- Running surface of a toy car's wheel. The axle is 17.5 mm above the floor.
- A separate rim enters from the wheel's outer face and carries the tyre. Measured inward from the rim's outer face:
  - flange 24 mm across, from 0 to 1.9;
  - seat 22.3 mm across, from 1.9 to 3.7;
  - a springy bead 23.3 mm across behind the seat;
  - two opposite keys across the seat, 2.5 mm wide, also to 23.3 mm.
- The tyre must stay on without glue and turn with the rim.
- A pulley turns with the wheel, 18.9 mm inward of that face.
- Load: up to 40 N when a child leans over one wheel. Hard indoor floors.
- Cost matters more than grip, since all four wheels are driven.
- 80,000 a year.

With cost ahead of grip, the tyre is a hard PP moulding, not rubber. PP also has the give that the rim's bead needs to snap through.

It is a hollow drum, 35 mm across and 17 mm wide, open on the inner side. The open edge is the parting line, and one core forms the whole inside. The wall is 1.2 mm, with tread ribs 1.3 mm high on top. The 18 grooves run straight across and widen outward, so the tyre draws out of the cavity without slides.

The outer end has a 22.4 mm hole. Its lip is 1.7 mm long between the rim's flange and bead, which leaves 0.1 mm of play. Two notches, 2.7 mm wide, take the keys and carry the torque. A recess 0.9 mm deep sinks part of the flange.

The open edge is the softest place under 40 N, and needs a test.

CAD program (CadQuery, mm):

```python
"""Tyre: z runs outward from its open edge, and the rim's outer face lies at z = 18."""

from math import radians, tan
import cadquery as cq

DRAFT = 0.6
WHEEL_D, WHEEL_W = 35, 18
TREAD_RIBS, TREAD_GAP, TREAD_DEPTH = 18, 1.7, 1.3
TYRE_WALL, SHOULDER_R = 1.2, 4.2
RIM_D, RIM_PROUD = 24, 1
RIM_FLANGE = 1.9
RIM_SEAT_D = 22.4
RIM_SEAT_L = 2.6
RIM_PLAY = 0.1
RIM_BEAD = 0.5
RIM_KEY_W = 2.5
TYRE_W = WHEEL_W - RIM_PROUD
RIM_SHOULDER = WHEEL_W - RIM_FLANGE


def drum(radius, height, shoulder):
    """A drafted round body whose far edge is rounded."""
    cone = cq.Solid.makeCone(radius, radius - height * tan(radians(DRAFT)), height)
    return cq.Workplane(obj=cone).edges(">Z").fillet(shoulder)


carcass_r = WHEEL_D / 2 - TREAD_DEPTH
body = drum(WHEEL_D / 2, TYRE_W, SHOULDER_R)
carcass = drum(carcass_r, TYRE_W + 0.1, SHOULDER_R)
room = drum(carcass_r - TYRE_WALL, TYRE_W - RIM_SEAT_L, SHOULDER_R - 2 * TYRE_WALL)
grooves = (
    cq.Workplane("XY")
    .polarArray(carcass_r - 1, 180 / TREAD_RIBS, 360, TREAD_RIBS)
    .rect(6, TREAD_GAP)
    .extrude(WHEEL_W, taper=-DRAFT)
    .cut(carcass)
)
seat = (
    cq.Workplane("XY")
    .circle(RIM_SEAT_D / 2 + RIM_BEAD + RIM_PLAY / 2)
    .extrude(WHEEL_W)
    .intersect(
        cq.Workplane("XY").rect(RIM_KEY_W + 2 * RIM_PLAY, RIM_D).extrude(WHEEL_W)
    )
    .union(cq.Workplane("XY").circle(RIM_SEAT_D / 2).extrude(WHEEL_W))
)
flange = (
    cq.Workplane("XY")
    .workplane(offset=RIM_SHOULDER)
    .circle(RIM_D / 2 + RIM_PLAY)
    .extrude(RIM_FLANGE)
)

result = body.cut(grooves).cut(room).cut(seat).cut(flange)
```
